This is the forearm of a palletizing robot, turned by a rod at its tail. Datum: elbow axis; x to the wrist, z up, y left.

- Elbow: two 90 × 21.75 mm bearings with 10 mm seals, between ears 146 mm apart.
- Wrist, x = 1,025: two 90 × 32 mm bearings with 7 mm seals, between ears 106 mm apart.
- Tail, x = −400: a pin, held in 50 mm bores, through a rod eye 56 mm wide and 106 mm across; pin head and cap need faces at y = ±52.
- Four cables of 9 to 12 mm enter below near the elbow and leave below near the wrist. Two clamp blocks hold them from the left, at (243, 101) and (727, 51), by two M10 screws each, at (+1, +20) and (−1, −20) from there.
- Left-side threads: M8 at (794, 56), (792, 17), (313, 110), (310, 71), (−41, 98), (−93, 98); M6 at (43, 149).
- Loads at the drive's peak: 10.5 kN across the wrist; 64 kN at the tail, 25° off the arm's line.
- In an emergency stop a levelling link, which runs along the arm 127 mm to the right of its middle, pulls on the wrist too: 92 kN on the near bearing.
- 300 a year.

The arm must be light, stiff and hollow for cables, so I make it a closed box, sand cast in ductile iron round one long core. At 300 a year a pattern pays.

The box has 9 mm side walls and narrows from 130 mm wide at the elbow to 94 at the wrist, as the drive's moment falls. Three windows a side, near mid-height where its bending is small, support the core and let fingers reach the cables. Two openings in the floor pass the cables. Near the elbow the box carries about 40 MPa at the drive's peak. In an emergency stop the levelling link, with about 38 kN at 127 mm, also bends it sideways by 5 kN m; that makes roughly 100 MPa at the windows nearest the wrist.

The tail is a thick web that ends in a fork with a 60 mm gap. Its neck is the weakest place: two ears of about 16 × 62 mm carry the 64 kN off-centre, at roughly 190 MPa against a yield of 320.

Each bearing pair's seats are finished in line, so the rollers run true. Bosses back the M8 threads. Small holes in the side walls bolt the casting to the mill.

The part in CadQuery (millimetres):

```python
"""Upper arm.

Its tail takes the same pin as the crank at the rod's other end.
"""

import math
import cadquery as cq

BOTH = (1, -1)
UPPER_ARM = 1025
CRANK = 400
DRAFT = 1.5
POCKET_DRAFT = 8
LEAD_IN = 1
HOUSING_FIT = 0.03
CLEARANCE = {10: 11}
ROD_PIVOT = dict(collar=50)
ELBOW_PIVOT = dict(outer=90, wide=21.75, seal=10, half=70)
WRIST_PIVOT = dict(outer=90, wide=32, seal=7, half=50)  # the levelling link pulls from one side: 92 kN on the near row in an emergency stop
SEAL_GAP = 1
ROD_FORK = dict(gap=30, left=52)
FORK_EYE = 116
UPPER_SIDE = [(UPPER_ARM + 12, -49, 20), (UPPER_ARM + 12, 47, 20), (190, 198, 1800), (-122, 190, 150), (-262, 60, 16), (190, 50, 900)]
UPPER_ROOM = [(958, -29, 12), (958, 51, 12), (190, 188, 1790), (-118, 180, 140), (-226, 78, 10), (40, 78, 100), (190, 60, 500)]
UPPER_HALF, UPPER_WALL = (65, 47), 9  # at the elbow and at the wrist
UPPER_WEB = [(420, 36, 9), (210, 30, 400), (62, -10, 20), (-90, -2, 60), (-CRANK - 5, -2, 9), (-CRANK - 5, 55, 9), (-310, 62, 100), (-200, 84, 20), (420, 60, 9)]
WEB_HALF, ELBOW_HUB, NOSE_D = 46, 134, 116
TAIL_PAD = [(-306, 50, 6), (-205, 50, 6), (-205, 95, 6), (-306, 95, 6)]
TAIL_SLOT = [(-520, -110, 10), (-250, -110, 10), (-275, -8, 20), (-330, 28, 30), (-350, 110, 10), (-520, 110, 10)]
UPPER_WINDOWS = [((94, 106), 195, 44, -1), ((632, 63), 128, 44, -8), ((884, 24), 120, 40, -7)]  # middle, long, wide, slope
TAIL_POCKETS = [((-176, 32), 100, 26), ((-276, 34), 58, 26)]
UPPER_CABLE_WAYS = [((135, 25), 110, 130), ((928, -42), 96, 60)]  # middle, long, high
CABLE_WAY_HALF = 28
UPPER_BOSSES = [(794, 56), (792, 17), (313, 110), (310, 71)]
ARM_CLAMP_AT, ARM_CLAMP_SCREW = [(243, 101), (727, 51)], (1, 20)
UPPER_SCREWS = [(x + s * ARM_CLAMP_SCREW[0], z + s * ARM_CLAMP_SCREW[1]) for x, z in ARM_CLAMP_AT for s in BOTH]
UPPER_TAPER = (UPPER_HALF[0] - UPPER_HALF[1]) / UPPER_ARM
EQUIPMENT = [(x, 58 if x > UPPER_ARM / 2 else 66, z) for x, z in UPPER_BOSSES]
BRACKET = [(-41, 68, 98), (-93, 68, 98)]
CLIP = (43, UPPER_HALF[0], 149)


def outline(corners):
    """A side view through corners (x, z, radius)."""
    points = [cq.Vector(x, z) for x, z, _ in corners]
    sketch = cq.Workplane("XZ")
    for k, (p, (_, _, r)) in enumerate(zip(points, corners)):
        a = (points[k - 1] - p).normalized()
        b = (points[(k + 1) % len(points)] - p).normalized()
        half = math.acos(a.dot(b)) / 2
        start = p + a * (r / math.tan(half))
        middle = p + (a + b).normalized() * (r / math.sin(half) - r)
        end = p + b * (r / math.tan(half))
        sketch = sketch.lineTo(start.x, start.y) if k else sketch.moveTo(start.x, start.y)
        sketch = sketch.threePointArc((middle.x, middle.y), (end.x, end.y))
    return sketch.close()


def disc(d, centre=(0, 0)):
    return cq.Workplane("XZ").pushPoints([centre]).circle(d / 2)


def oblong(long, wide, r, centre):
    x, z = centre
    return outline([(x + s * long / 2, z + t * wide / 2, r) for s, t in ((-1, -1), (1, -1), (1, 1), (-1, 1))])


def oval(centre, long, wide, angle=0):
    return cq.Workplane("XZ").pushPoints([centre]).slot2D(long, wide, angle)


def slab(sketch, y0, y1, draft=DRAFT, edge=0):
    """A side view (x, z) raised from y0 to y1, drafted toward y1, with its far edge rounded."""
    body = sketch.extrude(abs(y1 - y0), taper=draft)
    if edge:
        body = body.faces("<Y").edges().fillet(edge)
    return (body if y1 < y0 else body.mirror("XZ")).translate((0, y0, 0))


def twin(sketch, half, draft=DRAFT, edge=0):
    """A side view raised to both sides of the parting at y = 0."""
    return slab(sketch, 0, -half, draft, edge).mirror("XZ", union=True)


def tapered_box(corners, inset, edge):
    """The upper arm's box: a side view, drafted from the parting, that narrows toward the wrist."""
    half = UPPER_HALF[0] - inset
    plan = (
        cq.Workplane("XY")
        .polyline([(-300, 10), (-300, -300 * UPPER_TAPER - half), (1100, 1100 * UPPER_TAPER - half), (1100, 10)])
        .close()
        .extrude(300, both=True)
    )
    return (
        outline(corners)
        .extrude(UPPER_HALF[0] + 10, taper=DRAFT)
        .intersect(plan)
        .faces("<Y")
        .edges()
        .fillet(edge)
        .mirror("XZ", union=True)
    )


def eye_core(pivot, centre):
    """The cored hole between two bearing seats."""
    return twin(disc(pivot["outer"] - 7, centre), pivot["half"] + 25, draft=1.2)


def seats(x, d, y, depth):
    """Bores from both sides, with a lead-in at their mouths."""
    return (
        cq.Workplane("XY", origin=(x, 0, 0))
        .polyline([(0, y), (d / 2 + LEAD_IN, y), (d / 2, y - LEAD_IN), (d / 2, y - depth), (0, y - depth)])
        .close()
        .revolve(360, (0, 0, 0), (0, 1, 0))
        .mirror("XZ", union=True)
    )


def eye_seats(pivot, x):
    return seats(x, pivot["outer"] - HOUSING_FIT, pivot["half"], pivot["wide"] + pivot["seal"] + SEAL_GAP)


def drilled(point, d, depth):
    """The room of a hole that enters from the left."""
    return cq.Workplane("XZ", origin=point).circle(d / 2).extrude(depth)


# skin
part = (
    tapered_box(UPPER_SIDE, 0, 13)
    .union(twin(outline(UPPER_WEB[::-1]), WEB_HALF, edge=7))
    .union(twin(outline(TAIL_PAD), WEB_HALF - 10, edge=4))
    .union(twin(disc(ELBOW_HUB), ELBOW_PIVOT["half"]))
    .union(twin(disc(NOSE_D, (UPPER_ARM, 0)), WRIST_PIVOT["half"]))
    .union(twin(disc(FORK_EYE, (-CRANK, 0)), ROD_FORK["left"] - 2, edge=3))
    .union(twin(disc(86, (-CRANK, 0)), ROD_FORK["left"]))
)
for x, y, z in EQUIPMENT + BRACKET:
    part = part.union(slab(disc(30, (x, z)), y - 12, y, 10))

# tail pockets
for pocket in TAIL_POCKETS:
    part = part.cut(slab(oval(*pocket), WEB_HALF + 1, WEB_HALF - 11, POCKET_DRAFT, 4).mirror("XZ", union=True))

# rooms
part = part.cut(tapered_box(UPPER_ROOM, UPPER_WALL, 6)).cut(twin(outline(TAIL_SLOT), ROD_FORK["gap"]))
for c, long, wide, slope in UPPER_WINDOWS:
    part = part.cut(twin(oval(c, long + 3, wide + 3, slope), UPPER_HALF[0] + 30))
for c, long, high in UPPER_CABLE_WAYS:
    part = part.cut(twin(oblong(long, high, 16, c), CABLE_WAY_HALF, edge=8))
part = part.cut(eye_core(ELBOW_PIVOT, (0, 0))).cut(eye_core(WRIST_PIVOT, (UPPER_ARM, 0)))

# bearing seats and the pin's bores
part = (
    part.cut(eye_seats(ELBOW_PIVOT, 0))
    .cut(eye_seats(WRIST_PIVOT, UPPER_ARM))
    .cut(seats(-CRANK, ROD_PIVOT["collar"], ROD_FORK["left"], ROD_FORK["left"] - ROD_FORK["gap"]))
)

# threads for equipment, bracket and clip
for point in EQUIPMENT:
    part = part.cut(drilled(point, 8, 20))
for point in BRACKET:
    part = part.cut(drilled(point, 8, 14))
part = part.cut(drilled(CLIP, 6, UPPER_WALL + 2))

# clamp screws, square to the flank
for x, z in UPPER_SCREWS:
    flank = cq.Plane(origin=(x, UPPER_HALF[0] - UPPER_TAPER * x, z), xDir=(0, 0, 1), normal=(UPPER_TAPER, 1, 0))
    part = part.cut(cq.Workplane(flank).circle(CLEARANCE[10] / 2).extrude(-(UPPER_WALL + 1)))

# tooling holes
part = part.cut(
    cq.Workplane("XZ", origin=(0, 63, 0))
    .pushPoints(UPPER_SCREWS)
    .circle(8 / 2)
    .extrude(24)
    .mirror("XZ", union=True)
)

result = part
```
